A plate washer's carrier hangs on a slide that runs 138 mm along two 8 mm rods, between end stops 182 mm apart. From the point midway between the rod axes, 34 mm apart in one level plane, the rods run in four bushes of 12 mm outside diameter and 12 mm length; a bracket lies 10 mm below with M4 threads 14 mm to either side along the travel, screwed from above; and a 6 mm wide, 1.4 mm thick belt passes at rod height with its near face 28.9 mm to the rear, pressed on by a plate with M3 screws 6.5 mm above and below. Someone may lean on the plate with 100 N, 190 mm in front; the belt pulls with up to 44 N, a frame overhead leaves 15 mm above the rods, and the moving mass should be low, since a hand may be in its way; 1,000 a year.

The stops fix the length: 182 - 138 = 44 mm. The block is 44 x 60 x 20 mm, sawn from aluminium bar, milled and anodised. It weighs some 110 g, against 325 g in steel, which softens a blow on a hand.

Leaning puts 100 x 207 / 34 = 609 N on the front rod. Shared by two bushes that is 609 / (2 x 8 x 12) = 3.2 MPa, light for plain bushes. Each 12 mm bore runs right through and takes a bush at either end, as far apart as the block allows. Both bores are reamed in one set-up, because bores out of parallel would jam on the rods. Their mouths are widened by 0.4 mm a side to lead the bushes in.

The bracket's screws sit in 5 mm counterbores. The belt's groove in the rear face is 6.4 mm wide and 1.1 mm deep, so the belt stands 0.3 mm proud and the plate squeezes it.

CAD program (OpenSCAD, mm):

```openscad
// Slide.

$fn = 96;

SLIDE = [44, 60, 20];
SLIDE_BACK = SLIDE[1] / 2;
ROD_SPAN = 34;
BUSH = [12, 12];
MOUTH = 0.4;
SLIDE_SCREWS = [[-14, 0], [14, 0]];
BRACKET_T = 5;
BELT_GROOVE = [6.4, 1.1];
BELT_SCREWS = [-6.5, 6.5];
THREAD_PITCH = 0.5;  // M3
TAP_DRILL = 2.5;     // M3
CLEAR = 4.5;         // M4
TAP_DEPTH = 5.5;
eps = 0.01;

// A hole from z = 0 down to a depth.
module hole(d, depth) {
    translate([0, 0, -depth]) cylinder(d = d, h = depth + eps);
}

// A blind thread, drilled three pitches deeper.
module tapped(d, depth) {
    hole(d, depth);
    hole(TAP_DRILL, depth + 3 * THREAD_PITCH);
}

// A through bore with a lead-in at both mouths.
module seat(d, length) {
    r = d / 2;
    rotate_extrude()
        polygon([
            [0, eps], [r + MOUTH, eps], [r + MOUTH, 0], [r, -MOUTH],
            [r, MOUTH - length], [r + MOUTH, -length],
            [r + MOUTH, -length - eps], [0, -length - eps]
        ]);
}

// A through hole with a counterbore for the screw head.
module counterbore_hole(d, head_d, head_depth, length) {
    hole(d, length + eps);
    hole(head_d, head_depth);
}

difference() {
    cube(SLIDE, center = true);

    for (y = [-ROD_SPAN / 2, ROD_SPAN / 2])
        translate([SLIDE[0] / 2, y, 0])
            rotate([90, 0, 90])
                seat(BUSH[0], SLIDE[0]);

    for (p = SLIDE_SCREWS)
        translate([p[0], p[1], SLIDE[2] / 2])
            counterbore_hole(CLEAR, 8, BRACKET_T, SLIDE[2]);

    translate([-SLIDE[0] / 2 - eps, SLIDE_BACK - BELT_GROOVE[1], -BELT_GROOVE[0] / 2])
        cube([SLIDE[0] + 2 * eps, BELT_GROOVE[1] + eps, BELT_GROOVE[0]]);

    for (z = BELT_SCREWS)
        translate([0, SLIDE_BACK, z])
            rotate([-90, 0, 0])
                tapped(3, TAP_DEPTH);
}
```
